Where a cable conduit enters a robot's elbow housing, it must be held against pull, yet come free without its leads being unplugged. This part closes the rear half of the entry and holds the conduit from that side; an opposite half does the rest. Measured from the midpoint between two M4 threads 57 mm apart, the conduit's axis lies 41.5 mm forward and 4 mm to one side. The conduit is 25 mm over its crests and 22 mm in its grooves. A flat rubber gasket lies underneath, and the milled face extends 7.5 mm behind the threads and 36 mm to either side of the midpoint. A window in it begins 0.5 mm forward of the midpoint, runs on past the conduit and reaches 22 mm to either side. There is coolant mist; 400 a year.

The conduit's own groove can do the holding. A thin edge that drops into it stops the conduit from moving either way, and a cover split at the conduit's axis can be closed round it from the sides.

So this half is a flat piece of 2 mm S235, 47.7 × 70 mm, laser cut and painted. Its front edge has a half-round notch of 22 mm diameter to match the groove; the 25 mm crests on both sides can't pass. The edge stops 0.3 mm short of the conduit's axis, so that the two halves never meet before they have closed on the conduit.

Two 4.5 mm holes take the M4 screws at the back. They pull only 6.5 mm from the back edge, and with them alone the plate tips on the rubber: the squeeze ends about 27 mm from that edge, and the last 20 mm of each side before the seam lies loose and can let mist in. So there are two more 4.5 mm holes, each 34 mm forward of one of the first two and 7.2 mm from the front edge. With all four screws the plate presses the gasket along its back and all along its sides. The gasket's designer is asked for two more 4.5 mm holes to match, and the housing's for two more M4 threads, 9 mm deep, in the milled face beside the window. At the seam the gasket itself has to seal.

The part in CadQuery (millimetres):

```python
"""Rear entry plate.

x points forward. The midpoint between the two threads at the back is at (143.5, 20), and the plate's underside lies on z = 0.
"""

import cadquery as cq

CLEAR = {3: 3.4, 4: 4.5, 5: 5.5, 6: 6.6, 8: 9, 10: 11, 12: 13.5, 16: 18}  # clearance holes

ENTRY_CENTRE = (172, 20)
ENTRY_SIZE = 70
ENTRY_PITCH = 57
ENTRY_HOLE = (185, 24)  # where the conduit goes in, on the seam of the two plates
ENTRY_SIDE_SPOTS = [(177.5, -8.5), (177.5, 48.5)]  # 34 forward of the back threads; they hold the rear plate's sides down on the gasket
ENTRY_BACK_SPOTS = [(ENTRY_CENTRE[0] - ENTRY_PITCH / 2, ENTRY_CENTRE[1] + j * ENTRY_PITCH / 2) for j in (1, -1)]
ENTRY_SHEET = 2
ENTRY_CORNER = 3
ENTRY_SEAM = 0.6
CONDUIT_GROOVE = 22


def make_rear_entry_plate():
    back = ENTRY_CENTRE[0] - ENTRY_SIZE / 2
    front = ENTRY_HOLE[0] - ENTRY_SEAM / 2
    return (
        cq.Workplane("XY", origin=(back, ENTRY_CENTRE[1], 0))
        .box(front - back, ENTRY_SIZE, ENTRY_SHEET, centered=(False, True, False))
        .edges("|Z and <X")
        .fillet(ENTRY_CORNER)
        .faces(">Z")
        .workplane(origin=(0, 0, 0))
        .pushPoints(ENTRY_BACK_SPOTS + ENTRY_SIDE_SPOTS)
        .hole(CLEAR[4])
        .pushPoints([ENTRY_HOLE])
        .hole(CONDUIT_GROOVE)
    )


result = make_rear_entry_plate()
```
